Fitters need to reach a router's sockets through the rear cover of a mobile robot without taking the cover off. The opening is there already: 88 by 32 mm, in flat painted sheet 2 mm thick. What we lack is its lid.

Measured from the opening's centre, the flat area ends 63 mm to one side, where the body's corner begins. A display's edge is 80 mm away on the other side. Above, a light begins 56 mm up.

The lid carries no load beyond a knock from a passing trolley. It should keep dust and fingers out, match the white cover, and come off with one hand tool. It is opened a few times a year. Quantity: 400 a year.

With no load to carry, the lid is a flat plate laid over the opening: 1.5 mm 5052 sheet, laser-cut and powder-coated white like its surroundings. No fold or tool is needed.

At 115 by 46 mm it overlaps the opening by 13.5 mm at each end and 7 mm above and below, and stays within the flat area. The corners have a 4 mm radius.

Two 4.5 mm holes take M4 screws. They lie 102 mm apart, beyond the ends of the opening and 17 mm above its middle, where there is enough sheet behind for clinch nuts. Two screws near the upper edge make it quick to remove. The lower edge is not fastened, so it covers the opening but doesn't seal it against water.

The part in build123d (millimetres):

```python
"""Hatch."""

from build123d import *

SIDES = (1, -1)  # right, left
CLEAR = {3: 3.4, 4: 4.5, 5: 5.5, 6: 6.6, 8: 9}


def both(*spots):
    return [(s * p[0], *p[1:]) for s in SIDES for p in spots]


RECESS_R = 4
HATCH_SIZE = (115, 46)
HATCH_T = 1.5
HATCH_SCREWS = both((51, 17))


def circles(spots, d):
    with Locations(*spots):
        Circle(d / 2, mode=Mode.SUBTRACT)


with BuildPart() as hatch:
    with BuildSketch():
        RectangleRounded(*HATCH_SIZE, RECESS_R)
        circles(HATCH_SCREWS, CLEAR[4])
    extrude(amount=HATCH_T)

result = hatch.part
```
